Small motors in an amphibious toy each drive their gear train through this first gear. A toy has five of them, so 250,000 are needed a year.
- Shaft: plain steel, 2 mm; no key or flat.
- Mates: acetal gears of module 0.6, 20° pressure angle and 3.2 mm face. Three have 36 teeth at a centre distance of 13.8 mm, two have 24 teeth at 10.2 mm.
- The mating gears float 0.3 mm either way along their axes.
- Up to 15,000 rpm; at most 7 mN·m.
- Some run wet with pool water, others dry.

Both centre distances give the same answer: ten teeth of module 0.6, 6 mm across the pitch circle. One gear therefore serves all five motors.

At 7 mN·m the teeth carry 7 / 3 = 2.3 N. Over a 3.2 mm face, with a form factor of 0.2, that is about 6 MPa at the root, well within moulded PA6. Nylon is chosen because the mates are acetal, and unlike plastics wear less on each other.

It is 4 mm long, so nearly the whole 3.2 mm face stays in mesh when the mate floats. The bore is 1.95 mm for a press fit on the plain shaft, with a lead-in at its mouth, and leaves about 1.3 mm of wall under the teeth. Wet nylon swells, so the grip needs a soak test. Straight teeth and a plain bore come straight out of an injection mould.

The model, in FreeCAD:

```python
"""Pinion."""

import math
import FreeCAD as App
import Part
from FreeCAD import Vector

SHAFT_D = 2
MODULE, BACKLASH = 0.6, 0.12
PINION_Z = 10
PINION_H = 4
GRIP = 0.05


def bore(d, height, lead=0.3):
    """A hole with a lead-in at its mouth."""
    hole = Part.makeCylinder(d / 2, height)
    mouth = Part.makeCone(d / 2 + lead, d / 2, lead)
    return hole.fuse(mouth).removeSplitter()


def teeth_face(teeth, module=MODULE, backlash=BACKLASH):
    """Involute teeth of 20 degrees, the first on +X."""
    pitch = module * teeth / 2
    base, tip, root = pitch * math.cos(math.radians(20)), pitch + module, pitch - 1.25 * module

    def involute(r):
        a = math.acos(min(base / r, 1))
        return math.tan(a) - a

    def half(r):
        return (math.pi * module - backlash) / (4 * pitch) + involute(pitch) - involute(r)

    def spot(r, hand, k):
        angle = hand * half(r) + k * 2 * math.pi / teeth
        return Vector(r * math.cos(angle), r * math.sin(angle), 0)

    foot, edges = base if base > root + 0.2 else root, []
    for k in range(teeth):
        if foot > root:
            edges.append(Part.makeLine(spot(root, -1, k), spot(foot, -1, k)))
        edges.append(Part.Arc(spot(foot, -1, k), spot(pitch, -1, k), spot(tip, -1, k)).toShape())
        edges.append(Part.makeLine(spot(tip, -1, k), spot(tip, 1, k)))
        edges.append(Part.Arc(spot(tip, 1, k), spot(pitch, 1, k), spot(foot, 1, k)).toShape())
        if foot > root:
            edges.append(Part.makeLine(spot(foot, 1, k), spot(root, 1, k)))
        edges.append(Part.makeLine(spot(root, 1, k), spot(root, -1, (k + 1) % teeth)))
    return Part.Face(Part.Wire(edges))


gear = teeth_face(PINION_Z).extrude(Vector(0, 0, PINION_H))
gear = gear.cut(bore(SHAFT_D - GRIP, PINION_H, lead=0.2))

result = gear
Part.show(result)
```
